Each refrigerator door has two upright strips that hold its magnetic gasket; we need 6,000 a year. The gasket must push in by hand, stay put when the door is pulled open, and come out for replacement.

Take the gasket's centreline as datum, with the door's inner surface as zero depth. The strip lies in a gap between the door's plastic liner, whose edge is 5.6 mm to one side, and the folded steel skin, whose edge is 8.2 to the other. Foam is poured behind it and must not leak into the gap or the gasket's groove.

The gasket has a soft hollow dart, 8 wide at its barbs and 5 at its neck, reaching 5.3 below its sole. Level strips of the same section meet this one at right angles at both ends; the corner points of the centrelines are 1,716 apart. The magnets pull with about 40 N round the whole door.

A constant section 1.7 m long is an extrusion job. Rigid PVC is cheap, holds thin walls and keeps its shape under the foam's pressure.

The section is a closed-bottomed channel, 10.8 mm wide outside, with 1 mm walls. Its mouth is 4.4 mm wide, so it squeezes the dart's 5 mm neck. The 8 mm barbs spring open in the 8.8 mm space below and hook behind the lips. The dart is hollow and soft, so it can be pulled out again.

Wings 1.2 mm thick make the strip 22 mm wide. They lap the liner by 5.4 mm and the skin by 2.8, and so cover the gap on both sides against escaping foam. The foam pushes the strip outward, so the foaming jig must press the wings down until it has set. The closed floor keeps foam out of the groove.

Both ends are cut at 45 degrees, 1,716 mm apart along the centreline, so the groove runs on round the corner. The cut ends only butt together, and foam could creep into the groove there: put a thin bead of sealant on the channel's cut faces as the strips are laid in.

CAD program (FreeCAD, mm):

```python
"""Side retainer.

x = 0 is the gasket's centreline, and z runs along the strip from its middle.
y = 0 is the wings' outer face, 1.2 above the door's inner surface, on which the wings lie.
"""

import FreeCAD as App
import Part
from FreeCAD import Vector

DOOR_LINER_T = 1.2
GASKET_Z = (79, 1795)
RETAINER_X, RETAINER_H = 5.4, 6.6  # the gasket's channel
GASKET_L = GASKET_Z[1] - GASKET_Z[0]


def mirrored(half):
    return half + [(-x, y) for x, y in reversed(half)]


def retainer_section():
    """The channel for the dart; its wings lap the liner and the skin."""
    x, y, t = RETAINER_X, -RETAINER_H, -DOOR_LINER_T
    return mirrored([(x, y), (x, t), (11, t), (11, 0), (2.2, 0), (2.2, t), (x - 1, t), (x - 1, y + 1)])


def prism(points, direction):
    return Part.Face(Part.makePolygon(points + points[:1])).extrude(direction)


section = retainer_section()
length = GASKET_L

end = length / 2 + 20
profile = prism([Vector(x, y, -end) for x, y in section], Vector(0, 0, 2 * end))

# both ends are mitred at 45 degrees, longest at +x
y = -RETAINER_H - 1
mitre = prism(
    [
        Vector(-20, y, -length / 2 + 20),
        Vector(20, y, -length / 2 - 20),
        Vector(20, y, length / 2 + 20),
        Vector(-20, y, length / 2 - 20),
    ],
    Vector(0, RETAINER_H + 2, 0),
)

result = profile.common(mitre)
Part.show(result)
```
